If the controller fails, a welding arm's waist can run past its limit at 265°/s with about 800 J in the moving mass. This part hangs from the turning link and meets a lug on the fixed base.

- It sits in a reamed 18 mm hole, 40 mm deep, open downward, 137.5 mm from the waist axis.
- Below the hole's mouth, the lug's top is 60 mm away and the floor round the lug 82 mm.
- A polyurethane sleeve, 17.6 mm bore, 24 mm outside and 28 mm long, is pushed over the end that strikes.
- The lug and the casting round it bear 26 kN. This part must give way before they do and take up the energy.
- It may be scrapped after a crash, but must not drop out in normal running.
- 500 are needed a year, one for each arm.

The pin is a fuse, so its bending strength matters more than its hardness. I turn it from 42CrMo4 bar sold quenched and tempered, without further hardening, so that it folds instead of snapping.

An 18 mm bar folds at d³ / 6 × yield / lever. With 60 mm of free length and steel that yields at 750 to 1,100 MPa, that is 12 to 18 kN, safely under 26 kN. A 22 mm pin of the same steel could reach 33 kN and break the lug first. Whether the fold takes up all 800 J has to be tested.

The length is 118 mm: 39 mm in the hole and 79 mm below it. The end overlaps the lug by 19 mm and clears the floor by 3 mm. The diameter is 18.04 mm, so it holds by its press fit alone. A 1 mm chamfer at each end starts the pin in the hole and the sleeve on the pin. It is blackened against rust.

The model, in build123d:

```python
"""Stop pin. It stands on the end that strikes, at z = 0; the hole's mouth is at z = 79."""

from build123d import *

GRIP = 0.02
STOP_PIN = (18, 118)


def half_section(points):
    """The section (radius, z[, chamfer]) of a round piece, for a revolve about Z."""
    path = []
    for a, p, b in zip(points[-1:] + points, points, points[1:] + points[:1]):
        here = Vector(p[0], 0, p[1])
        path += [here + (Vector(q[0], 0, q[1]) - here).normalized() * p[2] for q in (a, b)] if len(p) > 2 else [here]
    return Face(Wire.make_polygon(path))


J1_STOP_PIN = [(0, 0), (STOP_PIN[0] / 2 + GRIP, 0, 1), (STOP_PIN[0] / 2 + GRIP, STOP_PIN[1], 1), (0, STOP_PIN[1])]

with BuildPart() as pin:
    revolve(half_section(J1_STOP_PIN), Axis.Z)

result = pin.part
```
